This shaft carries a rover's wheel, or the whole steered wheel unit, on a geared actuator. Sixteen a year.

Datum: the face that the load is screwed to; positions run toward the gear.
- load: 30 bore, four 5.5 holes on a 54 circle at 45°
- hardened seal ring, 30 x 35 x 13, at 9 to 22
- taper bearing cones, 30 bore, 12 wide, at 22 to 34 and 47 to 59, with a spacer between
- clamping nut, M30 x 1.5, at 59 to 66
- gear cup: floor 3 thick from 66, 10 bore, six 5.5 holes on a 19 circle
- a 3 mm encoder rod, on the axis, stands on its foot at 50
- a 5 mm stop pin at radius 29.5 sticks out toward the gear

Worst load: 50 N m of torque and 120 N m of tilting at the first bearing. The second cone must slide on for adjustment.

The shaft is turned in one piece, flange and stem together, so that the load's pilot, the bearings and the gear are true to each other.

I choose 7075. The seal runs on its own hard ring, so the shaft need not be steel, and it weighs about 0.22 kg where steel would weigh 0.62. At the first bearing 120 N m on a solid 30 mm section gives 45 MPa.

The flange is 70 across and 9 thick: full-depth M5 threads, and room for the stop pin's reamed hole. The first journal is 30.01, a press fit; from 35 on it is 29.985, so the second cone slides. A 27.8 relief lets the M30 thread run out under that cone.

The gear end has a 9.99 pilot, 2.5 long, and six M5 threads 10.5 deep. The encoder rod stands in a reamed hole that ends at 50; the drill goes 2 mm further.

The model, in build123d:

```python
"""Output shaft."""

import math
from collections import namedtuple
from build123d import *

FINE = {16: 1.5, 30: 1.5}
PITCH = {2: 0.4, 3: 0.5, 4: 0.7, 5: 0.8, 6: 1.0, 8: 1.25, **FINE}  # ISO 261
CLEAR = {3: 3.4, 4: 4.5, 5: 5.5, 6: 6.6, 8: 9.0}  # ISO 273 medium
REAMED, REAMER_ROOM = 0.2, 2  # a reamed hole is drilled so much smaller, and so much deeper
SUNK_HEAD = 2.24  # ISO 10642 head over thread diameter
UP = (0, 0, 1)
DOWN = (0, 0, -1)
UNDER = (Align.CENTER, Align.CENTER, Align.MAX)
CENTRE = [(0, 0)]
Holes = namedtuple("Holes", "kind at along size depth blind", defaults=[False])


def polar(radius, angle):
    return radius * math.cos(math.radians(angle)), radius * math.sin(math.radians(angle))


def bolt_circle(circle, count, start=0, about=(0, 0)):
    return moved([polar(circle / 2, start + 360 * k / count) for k in range(count)], about)


def moved(points, by):
    return [(x + by[0], y + by[1]) for x, y in points]


def on(points, z):
    return [(x, y, z) for x, y in points]


EDGE = 0.5  # lead-in chamfer
SLIP = 0.05  # comes off a pilot
CENTRED, SLIDING, BONDED = 0.01, 0.015, 0.03  # play of a pilot that centres the gear, of a ring that slides on (g6), and for retaining compound
ON_JOURNAL = 0.01
MAIN_BEARING = (30, 47, 12)
SEAL_RING = 30, 35, 13  # needle bearing inner ring, the seal's hard track
PILOT_D = MAIN_BEARING[0]
JOURNAL_D = MAIN_BEARING[0] + ON_JOURNAL
UPPER_JOURNAL_D = MAIN_BEARING[0] - SLIDING
FLANGE_D, FLANGE_T, OUTPUT_PILOT_L = 70, 9, 10
OUTPUT_BOLTS = bolt_circle(54, 4, 45)
BARREL_D = 92
LOWER_SEAT_Z, UPPER_SEAT_Z = FLANGE_T + SEAL_RING[2] + MAIN_BEARING[2], 47  # the two bearings stand back to back
NUT_Z = UPPER_SEAT_Z + MAIN_BEARING[2]
RELIEF_D, RELIEF_ZS = 27.8, (NUT_Z - 3, NUT_Z - EDGE)  # the nut's thread runs out here
STOP_R = 29.5
STOP_PIN_D = 5
STOP_PIN_AT = [(-STOP_R, 0)]
FLEX_Z = 66
FLEX_BOSS_T = 3
FLEX_BORE = 10
FLEX_BOLTS = bolt_circle(19, 6)
PILOT_END = FLEX_Z + FLEX_BOSS_T - EDGE
ROD_D = 3
ROD_Z = 50
ROD_PILOT = (2.9, 2)
DOWEL_PRESS = 0.02
OUTPUT_SHAFT = [
    (0, -OUTPUT_PILOT_L), (PILOT_D - SLIP, -OUTPUT_PILOT_L, EDGE), (PILOT_D - SLIP, 0), (FLANGE_D, 0, EDGE), (FLANGE_D, FLANGE_T, EDGE),
    (JOURNAL_D, FLANGE_T), (JOURNAL_D, LOWER_SEAT_Z), (UPPER_JOURNAL_D, LOWER_SEAT_Z + 1), (UPPER_JOURNAL_D, FLEX_Z, 1),
    (FLEX_BORE - CENTRED, FLEX_Z), (FLEX_BORE - CENTRED, PILOT_END, EDGE), (0, PILOT_END),
]
OUTPUT_HOLES = [
    Holes("tapped", on(OUTPUT_BOLTS, 0), UP, 5, FLANGE_T), Holes("reamed", on(STOP_PIN_AT, 0), UP, STOP_PIN_D - DOWEL_PRESS, FLANGE_T),
    Holes("tapped", on(FLEX_BOLTS, FLEX_Z), DOWN, 5, 10.5, True), Holes("reamed", on(CENTRE, PILOT_END), DOWN, ROD_D + BONDED, PILOT_END - ROD_Z, True),
    Holes("plain", on(CENTRE, ROD_Z), DOWN, *ROD_PILOT, True),
]


def facing(points, along):
    """A place at each point whose -z runs along the given way, as a drill or a screw's shank does."""
    return [Location(Plane(tuple(p), z_dir=-Vector(along))) for p in points]


def drill(points, along, d, depth):
    with Locations(*facing(points, along)):
        Cylinder(d / 2, depth, align=UNDER, mode=Mode.SUBTRACT)


def cut_holes(table):
    for holes in table:
        drill(holes.at, holes.along, CLEAR[holes.size] if holes.kind == "sunk" else holes.size, holes.depth)
        if holes.kind == "tapped" and holes.blind:
            drill(holes.at, holes.along, holes.size - PITCH[holes.size], holes.depth + 3 * PITCH[holes.size])
        if holes.kind == "reamed" and holes.blind:
            drill(holes.at, holes.along, holes.size - REAMED, holes.depth + REAMER_ROOM)
        if holes.kind == "sunk":
            head = SUNK_HEAD * holes.size / 2
            with Locations(*facing(holes.at, holes.along)):
                Cone(1, head, head - 1, align=UNDER, mode=Mode.SUBTRACT)


def chamfered(outline):
    """The corners (radius, z) of a turned outline, with its chamfers cut."""
    corners, points = [Vector(row[0] / 2, row[1]) for row in outline], []
    for k, (row, corner) in enumerate(zip(outline, corners)):
        neighbours = corners[k - 1], corners[(k + 1) % len(corners)]
        points += [corner + (n - corner).normalized() * row[2] for n in neighbours] if len(row) > 2 else [corner]
    return [(p.X, p.Y) for p in points]


def turn(outline, mode=Mode.ADD):
    with BuildSketch(Plane.XZ) as half:
        Polygon(*chamfered(outline), align=None)
    revolve(half.sketch, Axis.Z, mode=mode)


with BuildPart() as shaft:
    turn(OUTPUT_SHAFT)
    turn([(RELIEF_D, z) for z in RELIEF_ZS] + [(BARREL_D, z) for z in reversed(RELIEF_ZS)], Mode.SUBTRACT)
    cut_holes(OUTPUT_HOLES)

result = shaft.part
```
